On a microscope stage a 76 x 26 x 1 mm slide, with a 0.17 mm cover glass, is pushed across the bed by a holder that locates its right rear corner, the datum, while a sprung finger presses the opposite corner at 45 degrees with 0.9 N. The holder lies on a carriage whose top is 0.1 mm above the slide's bed, with M3 threads 31.5 mm behind the datum, 1 and 65 mm to its left, and a vernier to be read 12 to 17 mm behind and 17 to 27 mm left. It carries the finger's M2 pivot 33 mm behind and 112 mm left, and 6.5 mm behind the pivot a 2 mm stop pin that takes 43 N; objectives swing across just above the cover glass, ethanol is wiped over everything, and 2,000 are made a year.

Objectives have to swing over the holder while the slide is in focus, so its height decides the design. A flat sheet 1 mm thick on the carriage reaches 1.1 mm above the bed. The cover glass reaches 1.17 mm, so the holder stays below it.

I laser-cut it from stainless 304, which needs no coating against ethanol. The outline gives an L-shaped corner for the slide. The rear edge touches the slide near both ends, with a cut-out between them that runs back 19 mm and uncovers the vernier. The finger's push at 45 degrees seats the slide against both edges at once.

Two 3.4 mm holes take the M3 screws. At the left end the sheet is 25 mm wide and rounded to 9 mm about the pivot. The stop pin's hole is reamed to 1.98 mm for a press fit, with 1.5 mm of metal outside it. The finger, also 1 mm thick, lies on the sheet, so its 43 N meets the pin 1 mm above the sheet's middle and tilts it as well. The hole's edge sees at most 43 / (2 x 1) + 6 x 43 x 1 / (2 x 1 x 1) = 151 MPa; annealed 304 yields at about 205 MPa, so it holds.

The model, in build123d:

```python
"""Slide holder. x runs back, y to the left and z up from the carriage's top; the datum, the slide's right rear corner, is at x = 31, y = -5."""

from collections import namedtuple
from math import radians, tan
from build123d import *

COARSE_PITCH = {2: 0.4, 2.5: 0.45, 3: 0.5, 4: 0.7, 5: 0.8, 6: 1}
PIN_HOLE = 1.98
UP = (0, 0, 1)
CUT = Mode.SUBTRACT
Bore = namedtuple("Bore", "at way d depth kind pitch")


def outline(points):
    """A sketch from corners (u, v) or (u, v, radius); a list among them is a spline on from the corner before."""
    with BuildSketch() as sketch:
        with BuildLine():
            last = points[0]
            for p in [*points[1:], points[0]]:
                run = p if isinstance(p, list) else [p]
                if run[-1][:2] != last[:2]:
                    (Spline if run is p else Line)(*[q[:2] for q in (last, *run)])
                last = run[-1]
        make_face()
        for u, v, *r in [p[-1] if isinstance(p, list) else p for p in points]:
            if any(r):
                fillet(sketch.vertices().sort_by_distance((u, v, 0))[0], r[0])
    return sketch.face()


def slab(points, start, end, plane=Plane.XY, mode=Mode.ADD, taper=0):
    face = outline(points)
    if taper:
        small = Face(face.outer_wire().offset_2d(-abs(end - start) * tan(radians(taper))))
        loft([plane.offset(start) * face, plane.offset(end) * small], ruled=True, mode=mode)
    else:
        extrude(plane.offset(start) * face, end - start, plane.z_dir, mode=mode)


def bores(places, way, d, depth, kind="drill", pitch=0):
    """Holes of one size; kind is drill, flat, ream, tap, sink (90 degrees), mill or back (faced from behind)."""
    return [Bore(Vector(p), Vector(way).normalized(), d, depth, kind, pitch or COARSE_PITCH.get(d)) for p in places]


def level(points, z):
    return [(x, y, z) for x, y in points]


def drill(holes):
    tools = []
    for h in holes:
        plane = Plane(h.at, z_dir=h.way)
        tools.append(Solid.make_cone(h.d / 2, 0, h.d / 2, plane) if h.kind == "sink" else Solid.make_cylinder(h.d / 2, h.depth, plane))
        if h.kind == "tap":
            tools[-1] += Solid.make_cylinder(round(h.d - h.pitch, 2) / 2, h.depth + 2.5 * h.pitch, plane)
    for tool in tools:
        add(tool, mode=CUT)


CROSS_X = 62.5
THUMB_SCREWS = [(CROSS_X, -4), (CROSS_X, 60)]
PIVOT = (64, 107)
HOLDER_T = 1
HOLDER_PLAN = [(73, -13, 2), (73, 116, 9), (48, 116, 6), (48, 92, 10), (31, 68, 3), (31, 36, 1), (50, 28, 3), (50, 6, 3), (31, 1, 1), (31, -5), (-19, -5, 2), (-19, -11, 3), (-6, -16, 8), (4, -13, 8)]
FINGER_PIN = (PIVOT[0] + 6.5, PIVOT[1])
HOLDER_HOLES = [*bores(level(THUMB_SCREWS, 0), UP, 3.4, HOLDER_T), *bores([(*PIVOT, 0)], UP, 2.2, HOLDER_T), *bores([(*FINGER_PIN, 0)], UP, PIN_HOLE, HOLDER_T, "ream")]
points = HOLDER_PLAN
thickness = HOLDER_T
holes = HOLDER_HOLES

with BuildPart() as piece:
    slab(points, 0, thickness)
    drill(holes)

result = piece.part
```
